- Backbone of a stooping, dressed display figure. It joins the hips to the shoulders and carries head, arms and coat.
- Datum: centre of the floor of the hip socket. The socket is upright, 19.5 mm in bore and 50 mm deep, with a 6.5 mm hole in its back wall, 25 mm up. A spring clip inside the spine pushes a 6 mm button through that hole.
- Shoulder bar: 20 mm square, lying crosswise, underside 485 mm up, centreline 250 mm forward.
- A level neck beam meets the spine's front between 370 and 395 mm up, where the spine must be upright.
- A control box needs a straight seat 140 mm long behind the spine, between hips and neck beam.
- Worst load: 35 N on a hand, 900 mm from the socket's mouth, on top of about 12 N m from the weight above.
- Indoors or on a covered porch. 10,000 a year.

The spine has to leave an upright socket, move 250 mm forward and end upright under the shoulder bar. One tube with two equal bends of about 47° does that without a joint in the tube itself.

I take 19 x 1 mm S355 tube, which slides into the 19.5 mm bore. The pull gives 35 × 900 = 31.5 N m. With the 12 N m from the weight, 43,500 / 242 mm³ = 180 MPa, about half of yield.

The bends have a 57 mm radius, three diameters. The lower one starts 70 mm up, clear of the socket. The upper one ends 350 mm up, so the neck beam meets a straight tube. Between them 290 mm stays straight for the control box.

The foot stops 1 mm above the socket's floor, so that the button always reaches its hole. The button's own hole is 6.4 mm, through the back wall only, 24.8 mm above the floor.

The model, in CadQuery:

```python
"""Spine. Cranked forward for the stoop.

Drawn where it stands in the figure: z is up from the ground, and forward is -y.
The centre of the hip socket's floor is at (-15, 86, 925)."""

import math
import cadquery as cq

BODY_X = -15  # middle of hips and torso
SHOULDER_Y, SHOULDER_Z = -185, 1420  # the lantern arm's axis, along x
WAIST_Y = 86
POLE_D = 19
POLE_WALL = 1
POLE_BEND = 57
SOCKET_L = 50
BUTTON_PLAY = 0.2
POLE_HOLE_D = 6.4
POLE_SHORT = 1
HIP_Z = 900
HIP_BAR = 25
SPINE_BENDS_Z = (1020, 1250)
SHOULDER_BAR = 20
HOUSING_D = 22

BAR_Y = SHOULDER_Y + (HOUSING_D + SHOULDER_BAR) / 2
BAR_TOP = SHOULDER_Z + SHOULDER_BAR / 2
FOOT_Z = HIP_Z + HIP_BAR + POLE_SHORT
BUTTON_Z = SOCKET_L / 2 - BUTTON_PLAY

# both bends turn through the same angle
lean = math.atan2(WAIST_Y - BAR_Y, SPINE_BENDS_Z[1] - SPINE_BENDS_Z[0])
back = POLE_BEND * math.tan(lean / 2)
back_y, back_z = back * math.sin(lean), back * math.cos(lean)

path = (
    cq.Workplane("YZ", origin=(BODY_X, 0, 0))
    .moveTo(WAIST_Y, FOOT_Z)
    .lineTo(WAIST_Y, SPINE_BENDS_Z[0] - back)
    .tangentArcPoint((WAIST_Y - back_y, SPINE_BENDS_Z[0] + back_z), relative=False)
    .lineTo(BAR_Y + back_y, SPINE_BENDS_Z[1] - back_z)
    .tangentArcPoint((BAR_Y, SPINE_BENDS_Z[1] + back), relative=False)
    .lineTo(BAR_Y, BAR_TOP - SHOULDER_BAR)
)

tube = (
    cq.Workplane("XY", origin=(BODY_X, WAIST_Y, FOOT_Z))
    .circle(POLE_D / 2)
    .circle(POLE_D / 2 - POLE_WALL)
    .sweep(path)
)

button_hole = (
    cq.Workplane("XZ", origin=(BODY_X, WAIST_Y + POLE_D / 2, HIP_Z + HIP_BAR + BUTTON_Z))
    .circle(POLE_HOLE_D / 2)
    .extrude(7)
)

result = tube.cut(button_hole)
```
